At the top of a tool stand, an aluminium block is clamped down on a column's end by an M10 stud, and this nut does the clamping with about 10 kN. The stud passes an 11 mm hole and stands 19 mm above the block's face; at least 5 mm of its thread must stay free on top for accessories. A sheet-metal rim rises 3 mm above the same face and comes within 15.3 mm of the stud's axis. The nut is undone now and then by a dealer with hand tools, indoors, and 150 are needed a year.

The nut presses on aluminium round an 11 mm hole, so it needs a wide face. A plain hexagon nut bears on roughly 70 mm², which at 10 kN is about 140 MPa. A round nut of 25 mm, with 1 mm chamfers, bears on 320 mm² and brings that down to about 31 MPa. It also clears the rim by 2.8 mm.

It is turned and tapped in one go from free-cutting steel bar, then zinc plated. The 12 mm height gives more than a full diameter of thread and leaves 7 mm of stud free. A 4 mm hole, drilled into the side at half height, takes a hook spanner; its lower edge is 4 mm above the block, so the spanner's pin passes over the 3 mm rim.

CAD program (OpenSCAD, mm):

```openscad
// Top nut.

$fn = 96;

DRILL_ANGLE = 140;
NUT_D = 25;
NUT_H = 12;
NUT_EDGE = 1;
BORE_D = 10;
TOMMY_D = 4;  // for a hook spanner
TOMMY_DEPTH = 4;
eps = 0.1;

function drill_point(d) = d / 2 / tan(DRILL_ANGLE / 2);

// A blind hole that ends in the drill's point, down from the origin.
module drilled_hole(d, depth) {
    rotate_extrude()
        polygon([
            [0, -depth - drill_point(d)],
            [d / 2, -depth],
            [d / 2, eps],
            [0, eps]
        ]);
}

// A cylinder with both rims chamfered.
module chamfered_cylinder(d, h, edge) {
    rotate_extrude()
        polygon([
            [0, 0],
            [d / 2 - edge, 0],
            [d / 2, edge],
            [d / 2, h - edge],
            [d / 2 - edge, h],
            [0, h]
        ]);
}

difference() {
    chamfered_cylinder(NUT_D, NUT_H, NUT_EDGE);

    translate([0, 0, -eps])
        cylinder(d = BORE_D, h = NUT_H + 2 * eps);

    translate([0, NUT_D / 2, NUT_H / 2])
        rotate([-90, 0, 0])
            drilled_hole(TOMMY_D, TOMMY_DEPTH);
}
```
